The machine on a tracked base has a small bracket at the rear, of 20 kg, held by two M8 screws 120 mm apart across the base. It stands on the lid of a closed steel box, 10 mm thick and 164 mm long, with the screws' midpoint 160 mm to one side of the base's centre and 64 mm behind the lid's front edge. The lid must not be pierced, as water would get into the box. Shocks reach 2 g. This part gives the screws their hold; 100 are needed a year.

Tapping the lid would open the box, so the threads go into a plate of their own that is welded on top.

It is laser-cut from S355, 8 mm thick. That gives an M8 thread one full diameter, and the lid closes the holes from below. At 2 g the bracket weighs about 0.4 kN, which two such threads hardly notice. Screws must be chosen so that they do not bottom on the lid.

The pad is 180 mm across and 80 mm along the base. The screws lie 60 mm each side of its middle, so 30 mm remains beyond each of them and the weld's heat stays away from the threads. The 80 mm gives the bracket a broad foot and leaves room on the lid for a weld all round. The corners have a 4 mm radius.

The part in OpenSCAD (millimetres):

```openscad
// Rear pad.

$fn = 96;

SIDES = [-1, 1];
REAR_PAD_T = 8;
REAR_PAD_THREAD = 8;
REAR_PAD = [80, 180];
RADIUS = 4;
eps = 0.01;

holes = [for (s = SIDES) [0, s * 60]];

// A flat piece on z = 0, centred on the origin, with rounded corners.
module plate(size, thickness, radius) {
    linear_extrude(thickness)
        offset(r = radius)
            square([size[0] - 2 * radius, size[1] - 2 * radius], center = true);
}

difference() {
    plate(REAR_PAD, REAR_PAD_T, RADIUS);
    for (p = holes)
        translate([p[0], p[1], -eps])
            cylinder(d = REAR_PAD_THREAD, h = REAR_PAD_T + 2 * eps);
}
```
